- Joins a face mill to a machining centre's spindle. Datum: gauge line and axis.
- Rear: ASME B5.50 size 50 taper, flange, slots; 1-8 UNC knob, 25 kN pull.
- Cutter: 50.8 mm bore, 25.4 mm long, seated at 101.6 mm; four 5/8-11 bolts on a 101.6 mm circle, 45° from the slots.
- Two keys, 87.5 mm circle, 90° from the slots: 22.215 mm shanks ending 16 mm behind the seat, 19 mm square feet 2 mm deep, M6 screws from behind. 11 kN each.
- Central 1-14 screw, tip at 100 mm at deepest.
- Coolant, 70 bar: from the knob, or from two ports on an 84 mm circle, 20° off the keys' line; out at the front of the cutter's bore. Closures: M6 x 8 set screws, M5 x 8 dog point screws.
- 10 kN sideways at 161.6 mm; 8,000 rpm.
- Under 6.9 kg; 140 mm across at most.
- 1,000 a year.

The taper and key seats must be hard and the core tough, so the body is 20MnCr5, case-hardened. At 1,000 a year it is turned from bar, which needs no forging dies.

The bolt holes reach 58.7 mm from the axis, so the nose is 123.8 mm across. A 69.85 mm neck behind it saves about 4 kg and leaves room for the key screws.

The bore opens into a 60 degree centre at each end. Taper, pilot and face are ground between these in one holding, with a relief at the pilot's root for the wheel.

Four 4.76 mm channels run midway between thread and pilot. Two cross drillings, 11 mm behind the face, link all four to the bore and need only two plugs. Slanted 3 mm passages bring in the flange coolant, and each starts in a cone that a dog point can shut.

A recess in the shallow slot balances the deeper one, and two rim holes balance the cross drillings.

The model, in build123d:

```python
"""Body."""

from math import cos, radians, sin, tan
from build123d import *

IN = 25.4
GAUGE_D, TAPER_L, TAPER = 2.75 * IN, 4 * IN, 7 / 24
FLANGE_D, FLANGE_BACK, FLANGE_FRONT = 3.875 * IN, IN / 8, 0.75 * IN
GROOVE_ANGLE, PIN_D, OVER_PINS = 60, 9 / 32 * IN, 4.238 * IN  # the V is sized over two gauge pins
GROOVE_D, GROOVE_W = 91.25, 3.75  # straight relief below its flanks
SLOT_W, SLOT_R = 25.9, 0.5
SLOT_FLOORS = {1: 37.7, -1: 35.3}  # by the sign of x
RECESS_D, RECESS_DEPTH = 12, 9  # balances the deeper slot
KNOB_D, KNOB_PITCH, KNOB_DEPTH = IN, IN / 8, 45  # retention knob, 1-8 UNC
KNOB_CORE_D, KNOB_CORE_DEPTH = 7 / 8 * IN, 55
KNOB_SEAT_D, KNOB_SEAT_DEPTH, KNOB_MOUTH_D = 26.4, 13, 30
BORE_D = 16
EDGE, TAIL_CHAMFER, ROOT_R = 0.5, 1, 0.8
CENTRE_ANGLE, RUN_OUT, DRILL_POINT, GUN_POINT = 60, 90, 140, 118
NECK_D, NOSE_D, NOSE_T, FACE = 2.75 * IN, 4.875 * IN, 20, 4 * IN
PILOT_D, PILOT_L, PILOT_CHAMFER = 2 * IN, 23.8, 1.6
WAIST_L, WAIST_DEPTH, RELIEF_L, RELIEF_DEPTH = 4, 1, 2.5, 0.2  # room for the grinding wheel, in the pilot and in the face
LOCK_D = IN
LOCK_DEPTH = 44
LOCK_MOUTH_D = 29
LOCK_CORE_D, LOCK_CORE_DEPTH = 23.6, 52
BOLT_D = 5 / 8 * IN
BOLT_CIRCLE = 4 * IN
BOLT_COUNT = 4
KEY_W = 19
KEY_CIRCLE = 87.5
SEAT_D = 7 / 8 * IN
SEAT_DEPTH = 16
SEAT_R = 1
POCKET_W, POCKET_L, POCKET_R, POCKET_DEPTH = KEY_W + 0.1, KEY_W + 0.5, 2.5, 2.5
KEY_HOLE_D = 6.6
CHANNEL_D, CHANNEL_CIRCLE, CHANNEL_ANGLE = 3 / 16 * IN, 1.5 * IN, 25
CROSS_BEHIND_FACE, OVERRUN = 11, 3
PLUG_D = 6
PLUG_PITCH = 1
PLUG_TAP_DEPTH = 12.5
PLUG_CORE_DEPTH = 15
BALANCE_D, BALANCE_DEPTH, BALANCE_ANGLE = 8, 8, 20  # two holes in the rim balance the cross drillings
VALVE_CIRCLE, VALVE_ANGLE, SPOT_D, SPOT_DEPTH = 86, 20, 5.2, 2.8
PASSAGE_D, SLANT = 3, 45
INLET_CIRCLE, INLET_D, INLET_SPOT_D, INLET_DEPTH = 84, 3.5, 4, 10.5
VALVE_D = 5
VALVE_PITCH = 0.8
VALVE_TAP_DEPTH, VALVE_CORE_DEPTH = 13, 14.25


def taper_r(z):
    return (GAUGE_D + TAPER * z) / 2


def cone_l(large_d, small_d, angle):
    return (large_d - small_d) / 2 / tan(radians(angle / 2))


def groove_half_w(d):
    return (d - APEX_D) / 2 * tan(radians(GROOVE_ANGLE / 2))


def groove_d(w):
    return APEX_D + w / tan(radians(GROOVE_ANGLE / 2))


def polar(circle, angle):
    return circle / 2 * cos(radians(angle)), circle / 2 * sin(radians(angle))


def mouth(circle, angle, z, lean):
    """A hole's mouth, with z out of the hole and leaning away from the body's axis."""
    return Rot(Z=angle) * Pos(circle / 2, 0, z) * Rot(Y=lean)


TAIL, END, NOSE_BACK = -TAPER_L, FACE + PILOT_L, FACE - NOSE_T
GROOVE_Z, CROSS_Z = (FLANGE_BACK + FLANGE_FRONT) / 2, FACE - CROSS_BEHIND_FACE
APEX_D = OVER_PINS - PIN_D - PIN_D / sin(radians(GROOVE_ANGLE / 2))
GROOVE_SIDE = [(FLANGE_D / 2, groove_half_w(FLANGE_D)), (groove_d(GROOVE_W) / 2, GROOVE_W / 2), (GROOVE_D / 2, GROOVE_W / 2)]
GROOVE = [(r, GROOVE_Z - w) for r, w in GROOVE_SIDE] + [(r, GROOVE_Z + w) for r, w in reversed(GROOVE_SIDE)]
CROSS_DEPTH = (NOSE_D + CHANNEL_CIRCLE) / 2 + OVERRUN
CHANNEL_DEPTH = END - CROSS_Z + OVERRUN / 2
PASSAGE_DEPTH = (VALVE_CIRCLE - BORE_D) / 2 / sin(radians(SLANT)) + OVERRUN
KEY_ANGLES = (90, 270)
KEYS = [polar(KEY_CIRCLE, a) for a in KEY_ANGLES]
BOLTS = [polar(BOLT_CIRCLE, (i + 0.5) * 360 / BOLT_COUNT) for i in range(BOLT_COUNT)]
CHANNELS = [polar(CHANNEL_CIRCLE, a + side * CHANNEL_ANGLE) for a in KEY_ANGLES for side in (-1, 1)]
CROSS_MOUTHS = [mouth(NOSE_D, KEY_ANGLES[0] + side * CHANNEL_ANGLE, CROSS_Z, 90) for side in (-1, 1)]
BALANCE_MOUTHS = [mouth(NOSE_D, KEY_ANGLES[1] + side * BALANCE_ANGLE, CROSS_Z, 90) for side in (-1, 1)]
VALVE_MOUTHS = [mouth(VALVE_CIRCLE, a + VALVE_ANGLE, FLANGE_FRONT, SLANT) for a in KEY_ANGLES]
INLET_MOUTHS = [mouth(INLET_CIRCLE, a + VALVE_ANGLE, FLANGE_BACK, 180 - SLANT) for a in KEY_ANGLES]
RECESS_MOUTH = mouth(2 * SLOT_FLOORS[1], 0, GROOVE_Z, 90)


def drilled(d, depth, point=DRILL_POINT):
    """What a drill takes out below z = 0."""
    with BuildPart() as hole:
        with BuildSketch(Plane.XZ):
            Polygon((0, 0), (0, -depth - cone_l(d, 0, point)), (d / 2, -depth), (d / 2, 0), align=None)
        revolve(axis=Axis.Z)
    return hole.part


flange, neck, nose, pilot = FLANGE_D / 2, NECK_D / 2, NOSE_D / 2, PILOT_D / 2
with BuildPart() as body:
    # Taper, V flange, neck, nose and pilot
    with BuildSketch(Plane.XZ) as outline:
        Polygon((0, TAIL), (taper_r(TAIL) - TAIL_CHAMFER, TAIL), (taper_r(TAIL + TAIL_CHAMFER), TAIL + TAIL_CHAMFER),
                (GAUGE_D / 2, 0), (GAUGE_D / 2, FLANGE_BACK), (flange, FLANGE_BACK), *GROOVE, (flange, FLANGE_FRONT),
                (neck, FLANGE_FRONT), (neck, NOSE_BACK), (nose, NOSE_BACK), (nose, FACE),
                (pilot + RELIEF_L, FACE), (pilot - WAIST_DEPTH, FACE - RELIEF_DEPTH), (pilot, FACE + WAIST_L),
                (pilot, END - PILOT_CHAMFER), (pilot - PILOT_CHAMFER, END), (0, END), align=None)
        roots = (GAUGE_D / 2, FLANGE_BACK), (neck, FLANGE_FRONT), (neck, NOSE_BACK), (pilot - WAIST_DEPTH, FACE)
        rims = (flange, FLANGE_BACK), (flange, FLANGE_FRONT), (nose, NOSE_BACK), (nose, FACE)
        fillet([outline.vertices().sort_by_distance(p)[0] for p in roots], ROOT_R)
        chamfer([outline.vertices().sort_by_distance(p)[0] for p in rims], EDGE)
    revolve(axis=Axis.Z)

    # Central bore, with a thread and a grinding centre at each end
    Hole(BORE_D / 2)
    with Locations(Pos(Z=TAIL) * Rot(X=180)):
        add(drilled(KNOB_CORE_D, KNOB_CORE_DEPTH), mode=Mode.SUBTRACT)
        add(drilled(KNOB_D, KNOB_DEPTH - KNOB_PITCH / 2, RUN_OUT), mode=Mode.SUBTRACT)
        CounterSinkHole(KNOB_SEAT_D / 2, KNOB_MOUTH_D / 2, KNOB_SEAT_DEPTH, CENTRE_ANGLE)
    with Locations((0, 0, END)):
        add(drilled(LOCK_CORE_D, LOCK_CORE_DEPTH), mode=Mode.SUBTRACT)
        CounterSinkHole(LOCK_D / 2, LOCK_MOUTH_D / 2, LOCK_DEPTH, CENTRE_ANGLE)

    # Drive slots, and the recess in the shallow one
    with BuildSketch():
        with Locations([(side * (floor + SLOT_W / 2), 0) for side, floor in SLOT_FLOORS.items()]):
            RectangleRounded(SLOT_W, SLOT_W, SLOT_R)
    extrude(amount=FLANGE_FRONT + ROOT_R, mode=Mode.SUBTRACT)
    with Locations(RECESS_MOUTH):
        Hole(RECESS_D / 2, RECESS_DEPTH)

    # Key seats, and tapped holes for the bolts of large cutters
    with Locations([(x, y, FACE) for x, y in KEYS]):
        CounterBoreHole(KEY_HOLE_D / 2, SEAT_D / 2, SEAT_DEPTH, NOSE_T)
    floors = body.edges().filter_by_position(Axis.Z, FACE - SEAT_DEPTH - EDGE, FACE - SEAT_DEPTH + EDGE)
    fillet(floors.filter_by(GeomType.CIRCLE).group_by(SortBy.RADIUS)[-1], SEAT_R)
    with BuildSketch(Plane.XY.offset(FACE)):
        with Locations(KEYS):
            RectangleRounded(POCKET_W, POCKET_L, POCKET_R)
    extrude(amount=-POCKET_DEPTH, mode=Mode.SUBTRACT)
    with Locations([(x, y, FACE) for x, y in BOLTS]):
        Hole(BOLT_D / 2, NOSE_T)

    # Channels in the pilot's wall. Each cross drilling passes one channel and the bore, and ends in the opposite channel
    with Locations([(x, y, END) for x, y in CHANNELS]):
        add(drilled(CHANNEL_D, CHANNEL_DEPTH), mode=Mode.SUBTRACT)
    with Locations(CROSS_MOUTHS):
        CounterBoreHole((PLUG_D - PLUG_PITCH) / 2, PLUG_D / 2, PLUG_TAP_DEPTH, PLUG_CORE_DEPTH)
        add(drilled(CHANNEL_D, CROSS_DEPTH, GUN_POINT), mode=Mode.SUBTRACT)
    with Locations(BALANCE_MOUTHS):
        add(drilled(BALANCE_D, BALANCE_DEPTH, GUN_POINT), mode=Mode.SUBTRACT)

    # Flange feed: each inlet meets a slanted passage to the bore. Run in, the screw's point shuts the passage on a cone,
    # and four full turns of thread seal the mouth; backed out and set with fresh thread lock, it plugs only the mouth
    with Locations(VALVE_MOUTHS):
        CounterBoreHole(VALVE_D / 2, SPOT_D / 2, SPOT_DEPTH, VALVE_TAP_DEPTH)
        add(drilled(VALVE_D - VALVE_PITCH, VALVE_CORE_DEPTH, GUN_POINT), mode=Mode.SUBTRACT)
        add(drilled(PASSAGE_D, PASSAGE_DEPTH, GUN_POINT), mode=Mode.SUBTRACT)
    with Locations(INLET_MOUTHS):
        CounterBoreHole(INLET_D / 2, INLET_SPOT_D / 2, SPOT_DEPTH, INLET_DEPTH)

result = body.part
```
